This part takes a toy boar's drive off the gearbox shaft, passes it toward the legs, and works the jaw. Positions along the shaft count from the toy's middle plane.
- Shaft: 1.5 mm steel, knurled 0.05 mm over, ending at 11.2 mm. The gearbox wall is at 5.8 mm.
- Driven gear: 16 teeth, module 0.75, 20 degrees, no shift, from 6.1 to 8.3 mm, 9.25 mm away; its hub reaches 9.0 mm. It turns at half the shaft's speed.
- Jaw: pivots 10.4 mm ahead of the shaft, level with it. Its finger, 6.5 mm long with a 0.8 mm tip radius, points back and 30.5 degrees down at rest, from 9.7 to 11.4 mm. Push it down about 15 degrees, slowly, and release it suddenly, twice a turn.
- Room: a 14 mm round window; outer face of the toy at 13 mm.
- 1.9 N mm, up to 206 rpm, one direction only: counter-clockwise, seen from outside the toy.
- 100,000 a year.

Pinion and cam turn together, so they are one ABS moulding. Half speed against 16 teeth gives 8 teeth; a shift of 0.35 makes them fill the 9.25 mm between axes.

The lobes lie beyond the pinion, from 9.8 to 11.4 mm, and pass over the driven gear's teeth with 1.5 mm to spare. There are two for two bites a turn. Each climbs in a smooth curve to 6.67 mm radius, and ends 11 degrees later at 6.6 mm. With the finger's 0.8 mm the crest holds its tip 7.47 mm from the shaft, against 5.8 mm at rest, which is about 15 degrees of jaw. A radial step then drops the jaw at once. The price is that the step locks against the finger if the toy is forced backward.

At 13.35 mm across, the lobes clear the window by 0.33 mm. The bore is 1.48 mm and blind, so the shaft's end sets the depth, and the knurl bites into it. The 1.3 mm cap above takes the gate.

The part in CadQuery (millimetres):

```python
"""Cam."""

from math import acos, cos, degrees, pi, radians, sin, tan
import cadquery as cq


def polar(radius, angle):
    return (radius * cos(radians(angle)), radius * sin(radians(angle)))


DRAFT = tan(radians(1))
PRESS = 0.02  # on the diameter of a plain press fit
END_PLAY = 0.2
FINE, COARSE = 0.4, 0.75
PRESSURE_ANGLE = radians(20)
BACKLASH, PINION_ADDENDUM = 0.16, 0.94  # in modules
WHEEL_ADDENDUM, DEDENDUM = {FINE: 1.2, COARSE: 1.05}, {FINE: 1.45, COARSE: 1.25}  # in modules, for each module; this part has only coarse teeth
SMALL_PINION = (COARSE, 8, 0.35)
HEAD_SHAFT_D = 1.5
OUTPUT_SHAFT_SPAN = (-7.8, 11.2)
RECESS_OUT = 5.8
BODY_TEETH = (6.1, 8.3)
HUB_D = 4.2
CAM_FACE, CAM_CAP, CAM_R = (9.8, 11.4), 12.5, 6.6
CAM_LOBE = [(1.9, -165), (4.3, -83), (CAM_R, 0)]  # radius and angle from the tip; each lobe ends in a step, so the boar walks forward only


def turned(*steps):
    """A round solid along z through steps (diameter, z)."""
    points = [(0, steps[0][1]), *((d / 2, z) for d, z in steps), (0, steps[-1][1])]
    return cq.Workplane("XZ").polyline(points).close().revolve(360, (0, 0), (0, 1))


def socket(d, mouth, floor, lead=0.2):
    way = 1 if floor > mouth else -1
    return turned((d + 2 * lead, mouth - way * 0.05), (d + 2 * lead, mouth), (d, mouth + way * lead), (d, floor))


def involute(angle):
    return tan(angle) - angle


def tooth_half(gear, r):
    """Half the angle that a tooth fills at radius r."""
    module, teeth, shift = gear
    base = module * teeth / 2 * cos(PRESSURE_ANGLE)
    return (pi / 2 + 2 * shift * tan(PRESSURE_ANGLE) - BACKLASH / 2) / teeth + involute(PRESSURE_ANGLE) - involute(acos(min(base / r, 1)))


def tip_radius(gear):
    return gear[0] * (gear[1] / 2 + gear[2] + (PINION_ADDENDUM if gear[2] > 0 else WHEEL_ADDENDUM[gear[0]]))


def toothed(gear, z, grow=0.0):
    """The outline of an involute gear with a tooth on +x."""
    module, teeth, shift = gear
    root, tip = module * (teeth / 2 + shift - DEDENDUM[module]), tip_radius(gear)
    start = max(module * teeth / 2 * cos(PRESSURE_ANGLE), root + 0.15 * module)
    middle = (2 * start + tip) / 3

    def spot(r, side, k):
        return polar(r + grow * (r in (root, tip)), 360 * k / teeth + side * degrees(tooth_half(gear, r) + grow / r))

    outline = cq.Workplane("XY", origin=(0, 0, z)).moveTo(*spot(root, -1, 0))
    for k in range(teeth):
        outline = (
            outline.lineTo(*spot(start, -1, k))
            .threePointArc(spot(middle, -1, k), spot(tip, -1, k))
            .threePointArc(spot(tip, 0, k), spot(tip, 1, k))
            .threePointArc(spot(middle, 1, k), spot(start, 1, k))
            .lineTo(*spot(root, 1, k))
            .threePointArc(spot(root, 0, k + 0.5), spot(root, -1, k + 1))
        )
    return outline.close().val()


start = RECESS_OUT + END_PLAY
hub = turned((HUB_D, start), (HUB_D, CAM_CAP - 0.3), (HUB_D - 0.6, CAM_CAP))

flank = [polar(r, -a) for r, a in CAM_LOBE]
lobe = (
    cq.Workplane("XY", origin=(0, 0, CAM_FACE[0]))
    .moveTo(*flank[0])
    .threePointArc(flank[1], flank[2])
    .lineTo(0, 0)
    .close()
    .extrude(CAM_FACE[1] - CAM_FACE[0])
)

pinion = cq.Solid.makeLoft(
    [toothed(SMALL_PINION, z, (z - BODY_TEETH[1]) * 0.6 * DRAFT) for z in (start, CAM_FACE[0])],
    True,
)

result = (
    hub.union(lobe)
    .union(lobe.rotate((0, 0, 0), (0, 0, 1), 180))
    .union(cq.Workplane(obj=pinion))
    .cut(socket(HEAD_SHAFT_D - PRESS, start, OUTPUT_SHAFT_SPAN[1]))
)
```
